Brake pads squeal less when their front ends touch the rim first, so a bicycle's brake shoe must tilt a little on its arm before it is bolted fast.

- The shoe has a round boss, 11.5 mm across, with a domed end of 25 mm radius.
- The arm is aluminium, with a flat face and a slot 6 mm wide.
- An M5 bolt passes through both and is tightened to 6 N m. It may tilt with the shoe.
- This part fills the space between boss and arm. It must let the shoe tilt 2° each way while loose, because the arm's face stands that far off the rim's side when the pads touch, and hold it by friction when tight.
- Rain and salt.

Each brake has two shoes: 120,000 a year.

One side is flat for the arm; the other is dished to the boss's 25 mm radius. The shoe can then tilt while the curved faces stay in contact, and the clamped joint has no edge to rock on.

The bolt pulls with about 6 kN. Over the slot, an 11.5 mm disc with a 6.9 mm bore has some 36 mm² left to bear on the arm, which gives about 170 MPa. That is why it is as wide as the boss, and why it is hardened steel, which bridges the slot without sinking into it.

The bore is 6.9 mm, so a 5 mm bolt has 0.95 mm each way to lean. The shoe turns about the dome's centre, 26.4 mm from the arm's face, so at 2° the bolt moves 0.92 mm there. A 5.8 mm bore would leave it 0.4 mm, and a bolt centred in the boss would then allow only 0.9° of the 2° needed. The slot gives the bolt just 0.5 mm to each side, so when the shoe tilts across the slot, the loose washer slides on the arm's flat face. The dish leaves about 1.6 mm of thickness at the bore and 2.1 mm at the rim, so the shoe stays close to the arm.

The shallow dish is upset from 23MnB4 wire, then pierced, hardened and zinc plated.

The part in FreeCAD (millimetres):

```python
"""Toe washer."""

import FreeCAD as App
import Part
from FreeCAD import Vector

SHOE_BOSS_D = 11.5
DOME_R, TOE_WASHER_T, TOE_WASHER_BORE = 25, 1.4, 6.9  # the domed boss swivels in a dished washer, to toe the pad in and lay it flat; the bore lets an M5 bolt lean 2 degrees with it


def toe_ball():
    """The sphere that the holder's boss and its dished washer share, about z; the arm's face is z = 0."""
    return Part.makeSphere(DOME_R, Vector(0, 0, -TOE_WASHER_T - DOME_R))


base = Vector(0, 0, -2 * TOE_WASHER_T)
washer = (
    Part.makeCylinder(SHOE_BOSS_D / 2, 2 * TOE_WASHER_T, base)
    .cut(Part.makeCylinder(TOE_WASHER_BORE / 2, 2 * TOE_WASHER_T, base))
    .cut(toe_ball())
)

result = washer
Part.show(result)
```
